- In a vortex mixer, an eccentric on the motor shaft drives the tube holder round a 6 mm circle at up to 3000 rpm. This part turns with the eccentric, balances the orbiting mass and keeps two bearings in.
- Datum: centre of the eccentric's top face, on the bearing axis. The motor's axis is at x = -3.
- To balance: about 700 g mm towards +x, centred 9 mm below the face.
- The eccentric is 31 mm across, with M3 threads at y = ±12.5.
- The upper bearing lies 0.3 mm below the face: outer ring 19 mm, inner ring 11.5 mm. A 9.5 mm shaft rises from it and turns separately. Pull on the bearings: up to 50 N.
- Room: 27 mm round the motor's axis. An arm passes 7.5 mm above the face; screw heads need 2.4 mm. A set screw on the -x side needs free access from 25 mm down.
- Drips may reach it.
- 10,000 a year.

Left unbalanced, 700 g mm would shake the mixer with 0.0007 × 314² = 69 N. The balance must also sit at the right height, or it would replace the shaking with rocking.

So most of the mass hangs beside the eccentric: a 111 degree sector of 22 mm radius about the motor's axis, reaching 20 mm below the face. With the 4 mm plate on top, it gives about 706 g mm at 6.8 g/cm³, centred 8.7 mm below the face. It stops short of the set screw and clears the eccentric's side by 0.3 mm.

The plate's 16 mm hole overlaps the bearing's outer ring by 1.5 mm all round, so the same part holds the bearings in. The hole stays clear of the inner ring and the shaft. Plate and screw heads together take 6.4 of the 7.5 mm under the arm.

Steel packs the mass into little room. The shape is one outline at two levels with straight holes, which a powder press forms without machining. Paint protects it from drips.

The part in CadQuery (millimetres):

```python
"""Counterweight. Balances the eccentric, the tube holder and a small tube, together about 700 g mm, at the height of their centre, and keeps the bearings in the eccentric."""

import math

import cadquery as cq

THROW = 3
ECCENTRIC_D = 31
RELIEF_D = 16
WEIGHT_R, WEIGHT_ANGLE, WEIGHT_T, WEIGHT_DROP = 22, 111, 4, 20
WEIGHT_SCREWS = [(0, 12.5), (0, -12.5)]
WEIGHT_HOLE = 3.4

half_angle = math.radians(WEIGHT_ANGLE / 2)
rim_x = -THROW - WEIGHT_R * math.cos(half_angle)
rim_y = WEIGHT_R * math.sin(half_angle)

disc = cq.Workplane("XY").circle(ECCENTRIC_D / 2 + 0.3).extrude(WEIGHT_T)
eccentric_space = cq.Workplane("XY").circle(ECCENTRIC_D / 2 + 0.3).extrude(-WEIGHT_DROP)

weight = (
    cq.Workplane("XY", origin=(0, 0, -WEIGHT_DROP))
    .moveTo(-THROW, 0)
    .lineTo(rim_x, rim_y)
    .threePointArc((-THROW - WEIGHT_R, 0), (rim_x, -rim_y))
    .close()
    .extrude(WEIGHT_DROP + WEIGHT_T)
    .cut(eccentric_space)
    .union(disc)
)

result = (
    weight.faces(">Z")
    .workplane(origin=(0, 0, WEIGHT_T))
    .hole(RELIEF_D)
    .pushPoints(WEIGHT_SCREWS)
    .hole(WEIGHT_HOLE)
)
```
